Measured from the rear axle and the floor, this side guard of an indoor cart hangs from a deck whose underside is 280 mm up, from 128 mm behind the axle to 535 mm ahead, and a 260 mm wheel turns in its plane with its axis 130 mm up. A fork pocket ends against its inner face, with a bore 144 mm wide centred 267 mm ahead and 233 to 277 mm up; on the right side only, a bumper spring pushing with up to 115 N is held by two M6 screws 602 mm ahead, 95 and 139 mm up, and two M12 switches pass through 654 mm ahead, 102 and 132 mm up, from a plate behind that covers 591 to 666 mm ahead and 85 to 149 mm up. On the left side only, a sheet steel pod that carries the bumper's other end is welded to the guard: its flat top lies on the guard's edge 172 mm up, from 535 to 670 mm ahead, and its wall butts on the outer face 533 mm ahead. One is needed for each side, 600 a year.

Everything the guard meets lies in one plane, so it is a flat piece, laser-cut from 3 mm S235. It has no bend and no countersink, so the same blank fits left and right. The bumper holes simply stay unused on the left.

The wheel turns in an arch of 137 mm radius, 7 mm clear of the tyre. That leaves a strip 13 mm high between arch and deck. The fork window is 144 mm wide with its lower edge level with the pocket's floor, so a fork doesn't catch. It is open at the top, where the deck closes it.

The lower edge is 120 mm above the floor. Ahead of the 535 mm mark a tongue drops to 80 mm and runs out to 670 mm. It covers the switch plate with 4 to 5 mm to spare at the tip and below. Its upper edge is 172 mm up, where it carries the pod's top on the left. The switches get 15 mm holes, so they touch nothing but their own plate.

CAD program (CadQuery, mm):

```python
"""Skirt. x runs to the rear from a point 10 mm ahead of the rear axle, y up from the floor."""

import cadquery as cq

CLEAR = {3: 3.4, 4: 4.5, 5: 5.5, 6: 6.6, 8: 9, 10: 11, 12: 13.5}  # ISO 273, medium
REAR_X = 138
DECK_Z, DECK_T = 288, 8
UNDER = DECK_Z - DECK_T
AXLE_X = 10
WHEEL_D = 260
AXLE_Z = WHEEL_D / 2
SKIRT_T, SKIRT_Z, SKIRT_X, SKIRT_TIP, ARCH_R = 3, 120, -525, -660, 137
SLEEVE = (150, 50, 3)  # box tube for a lift truck's fork of up to 125 x 40
POCKET_X, POCKET_W, POCKET_Z = -257, SLEEVE[0] - 2 * SLEEVE[2], UNDER - SLEEVE[1] + SLEEVE[2]  # the windows are flush with its bore
POD_TOP = 172
HOOP_Z = 117
STRIP_HOLES = [(68, -22), (68, 22)]
SWITCH_X = 16
SWITCH_Z = (-15, 15)


def pins(points, d):
    """Round cutters through the sheet."""
    return cq.Workplane("XY").pushPoints(points).circle(d / 2).extrude(SKIRT_T)


def window(at, w, h, r):
    return cq.Workplane("XY").center(*at).rect(w, h).extrude(SKIRT_T).edges("|Z").fillet(r)


def make_skirt():
    corners = [
        (SKIRT_X, UNDER),
        (SKIRT_X, POD_TOP),
        (SKIRT_TIP, POD_TOP),
        (SKIRT_TIP, 80),
        (SKIRT_X, 80),
        (SKIRT_X + 40, SKIRT_Z),
        (REAR_X, SKIRT_Z),
        (REAR_X, UNDER),
    ]
    return (
        cq.Workplane("XY")
        .polyline(corners)
        .close()
        .extrude(SKIRT_T)
        # both ends of the slope up from the pod
        .edges("|Z")
        .filter(lambda e: SKIRT_X - 1 < e.Center().x < SKIRT_X + 41 and e.Center().y < SKIRT_Z + 1)
        .fillet(10)
        .cut(pins([(AXLE_X, AXLE_Z)], 2 * ARCH_R))
        .cut(window((POCKET_X, POCKET_Z + 40), POCKET_W, 80, SLEEVE[2]))
        .cut(pins([(SKIRT_TIP + x, HOOP_Z + z) for x, z in STRIP_HOLES], CLEAR[6]))
        .cut(pins([(SKIRT_TIP + SWITCH_X, HOOP_Z + z) for z in SWITCH_Z], 15))
    )


result = make_skirt()
```
